A flow meter, a plug box and hoses sit on the back of a drone's spray tank. They need a guard against spray and mud that comes off for cleaning. 30,000 a year.

From the ground under the aircraft's middle, in mm (x aft, z up):
- The tank's back is at x 96 at z 400, and at x 92 at z 290. At both heights bosses with M4 threads stand 1.5 proud at y ±72.
- The tank's flanks are at y ±124 at z 446 and narrow to ±93 at z 235.
- Meter and hoses reach aft to x 119.
- Hoses come up from the pumps below, within y ±50. Others leave at the top.
- The battery's underside is at z 452.
- No load but handling and the washing jet.

The guard is a shallow tub that wraps the back of the tank. It is moulded in PC-ABS, which takes knocks, with a wall of 1.7 mm. The mould opens fore and aft, and the parting follows the slanting rim.

Its back stands at x 138, which leaves about 17 mm behind the meter. The sides follow the tank's flanks, a few millimetres outside them, and reach forward past its rear corners, so a jet from the side doesn't hit the meter directly.

The top is open. Its edge rises aft with the mould's draft, from z 444 at the rim to z 446 at the back, 6 mm under the battery. A gap in the floor, 184 mm wide, lets the pump hoses in and water out.

Four hollow columns run from the back wall to the tank's bosses. The M4 screws sit at their bottom, so short screws do and the back wall isn't bent. Two beads along each flank stiffen the thin sides.

The part in CadQuery (millimetres):

```python
"""Splash guard."""

import math
import cadquery as cq

DRAFT = 1.2
SCREW_DRAFT = 3 * math.tan(math.radians(DRAFT))
CLEAR = {3: 3.4, 4: 4.5, 5: 5.5, 6: 6.6, 8: 9}
TANK_BACK, TANK_BACK_LEAN = (106, 0, 690), 2
GUARD_X, GUARD_Z, GUARD_FRONT, GUARD_WALL = 138, (235, 446), (18, 66), 1.7
GUARD_SCREWS = [(x, y) for x in (290, 400) for y in (-72, 72)]  # down the tank's back
COVER_WALL = 2
TANK_FLANK = ((0, 137, 540), (0, 7, -1))
INSERT_RIM = 1.5


def behind(point, normal):
    """A large block on the inner side of a facet."""
    return cq.Workplane(cq.Plane(origin=point, normal=normal)).rect(4000, 4000).extrude(-4000)


def lobe(facets, r, wall=0):
    """A block cut by facets of (point, outward normal), with all edges rounded to r. With wall: the room inside it."""
    block = cq.Workplane("XY").box(2000, 2000, 2000)
    for point, normal in facets:
        inner = cq.Vector(*point) - cq.Vector(*normal).normalized() * wall
        block = block.intersect(behind(inner, normal))
    return block.edges().fillet(r - wall)


def guard_skin(wall=0):
    _, flank_y, flank_z = TANK_FLANK[0]
    _, ny, nz = TANK_FLANK[1]
    facets = [((GUARD_X, side * (flank_y + 4), flank_z), (0.2, side * ny, nz)) for side in (1, -1)]
    facets += [
        ((GUARD_X, 0, 0), (1, 0, 0)),
        ((GUARD_X, 0, GUARD_Z[0]), (1, 0, -30)),
        ((-60, 0, 0), (-1, 0, 0)),
        ((0, 0, 520), (0, 0, 1)),
    ]
    return lobe(facets, 20, wall)


lean = math.radians(TANK_BACK_LEAN)
tank_back = cq.Plane(
    origin=TANK_BACK,
    xDir=(-math.sin(lean), 0, -math.cos(lean)),
    normal=(math.cos(lean), 0, -math.sin(lean)),
)


def screw_bosses(d, z0, z1, draft):
    """A round of diameter d at z0 on each screw, which narrows toward z1 by its draft."""
    cone = cq.Solid.makeCone(d / 2, d / 2 - (z1 - z0) * draft, z1 - z0, cq.Vector(0, 0, z0))
    return (
        cq.Workplane(tank_back)
        .workplane(offset=INSERT_RIM)
        .pushPoints(GUARD_SCREWS)
        .eachpoint(lambda loc: cone.moved(loc), True)
    )


room = guard_skin(GUARD_WALL).cut(screw_bosses(13, 0, 60, -SCREW_DRAFT))
part = guard_skin().cut(room)

bead_skin = guard_skin(-1).cut(guard_skin(1))
for z in (310, 365):  # two beads along each flank
    bead = (
        cq.Workplane("XZ")
        .polyline([(0, z - 4), (GUARD_X - 22, z - 1.5), (GUARD_X - 22, z + 1.5), (0, z + 4)])
        .close()
        .extrude(200, both=True)
    )
    part = part.union(bead_skin.intersect(bead))

# the rim leans from the front's foot to its top
part = part.cut(
    behind(
        (GUARD_FRONT[0], 0, GUARD_Z[0]),
        (GUARD_Z[1] - GUARD_Z[0], 0, GUARD_FRONT[0] - GUARD_FRONT[1]),
    )
)

part = part.cut(screw_bosses(9.2, COVER_WALL, 60, -SCREW_DRAFT))
part = part.cut(screw_bosses(CLEAR[4] + 0.5, -0.5, COVER_WALL + 0.5, SCREW_DRAFT))

# open top, and the notch in the floor
top_z = GUARD_Z[1] - 3
top = (
    cq.Workplane("YZ")
    .center(0, (top_z + 560) / 2)
    .rect(340, 560 - top_z)
    .extrude(GUARD_X + 5, taper=DRAFT)
)
notch = cq.Workplane("YZ").center(0, 225).rect(184, 50).extrude(GUARD_X - 14, taper=DRAFT)

result = part.cut(top).cut(notch)
```
